Four-pole, three-phase motor, 60 Hz: the stationary iron that carries the field and holds the winding. Yearly need: 20,000.

Requirements, from the shaft axis:
- The rotor is 53.4 mm across and 50 mm long, and needs 0.3 mm of air all round.
- An aluminium housing is shrunk over the core. Its bore is 89.965 to 90 mm and the joint must hold 2.4 N m with both at 120 °C.
- The winding has 24 coil sides, one to a slot, each of 250 enamelled wires of 0.315 mm. They are drawn in from the bore. Each phase has 1,000 turns in series on 265 V.
- Each slot also takes a film liner 0.2 mm thick and a film wedge 0.25 mm thick, which needs lips to rest on.
- Flux density should stay near 1.6 T.

Alternating flux asks for thin sheets, so the core is punched from 0.5 mm M400-50A in a progressive die and interlocked into a 50 mm stack.

The flux per pole is at most 265 / (4.44 × 60 × 1,000 × 0.966) = 1.03 mWb. The teeth are 3.4 mm wide with parallel sides, so the density stays even along them. Behind the slots 6.67 mm of iron is left. Both work at about 1.6 T.

That leaves slots of about 51 mm², with round bottoms that a folded liner can follow. The copper, 250 × 0.078 = 19.5 mm², fills 38% of a slot and leaves room for enamel, film and drawing in. The mouths are 2 mm wide, and lips 0.8 mm thick hold the wedges.

The bore is 54 mm. The outside is ground to 90.13 ±0.011 mm, at least 0.119 mm tight in the housing. Heating both to 120 °C takes away about 0.09 mm, so an outside of 90.1 mm, at least 0.089 mm tight, would leave the loosest pair no grip and miss the 2.4 N m. At 90.13 mm about 0.03 mm is left hot. The housing's 4 mm wall then presses with about 1.6 N/mm² on 14,200 mm² of core, which at a friction of 0.1 and a radius of 45 mm holds about 100 N m; the grip of the loosest pair is still to be tested hot. The tightest pair, 0.176 mm, stresses the housing to about 115 N/mm², and die-cast A380 yields at about 160. It still goes together with the housing at 150 °C, which widens the bore by about 0.25 mm.

The model, in build123d:

```python
"""Stator core."""

from math import cos, radians, sin, tan
from build123d import *

STACK_L = 50
STATOR_D = 90
BORE_D = 54
SHRINK = 0.13  # the aluminium housing loses about 0.09 of it at 120 °C
SLOTS, TOOTH_W, SLOT_IN_R, SLOT_OUT_R, SLOT_MOUTH = 24, 3.4, 27.8, 38.4, 2
SLOT_HALF = radians(180 / SLOTS)
SLOT_ROUND = (SLOT_OUT_R * sin(SLOT_HALF) - TOOTH_W / 2) / (1 + sin(SLOT_HALF))


def slot_outline(inset, start, centre=SLOT_OUT_R - SLOT_ROUND):
    """The room on +x between two parallel-sided teeth, less inset: square at radius start, and round about radius centre."""
    r, mouth = centre * sin(SLOT_HALF) - TOOTH_W / 2 - inset, start * tan(SLOT_HALF) - (TOOTH_W / 2 + inset) / cos(SLOT_HALF)
    x, y = centre - r * sin(SLOT_HALF), r * cos(SLOT_HALF)
    with BuildSketch() as slot:
        with BuildLine():
            Polyline((x, y), (start, mouth), (start, -mouth), (x, -y))
            ThreePointArc((x, -y), (centre + r if centre > start else centre - r, 0), (x, y))
        make_face()
    return slot.sketch


stock = 0.0

with BuildPart() as core:
    with BuildSketch():
        Circle((STATOR_D + SHRINK) / 2 + stock)
        Circle(BORE_D / 2, mode=Mode.SUBTRACT)
        with PolarLocations(0, SLOTS):
            add(slot_outline(0, SLOT_IN_R), mode=Mode.SUBTRACT)
        with PolarLocations(BORE_D / 2, SLOTS):
            Rectangle(3, SLOT_MOUTH, mode=Mode.SUBTRACT)
    extrude(amount=STACK_L)

result = core.part
```
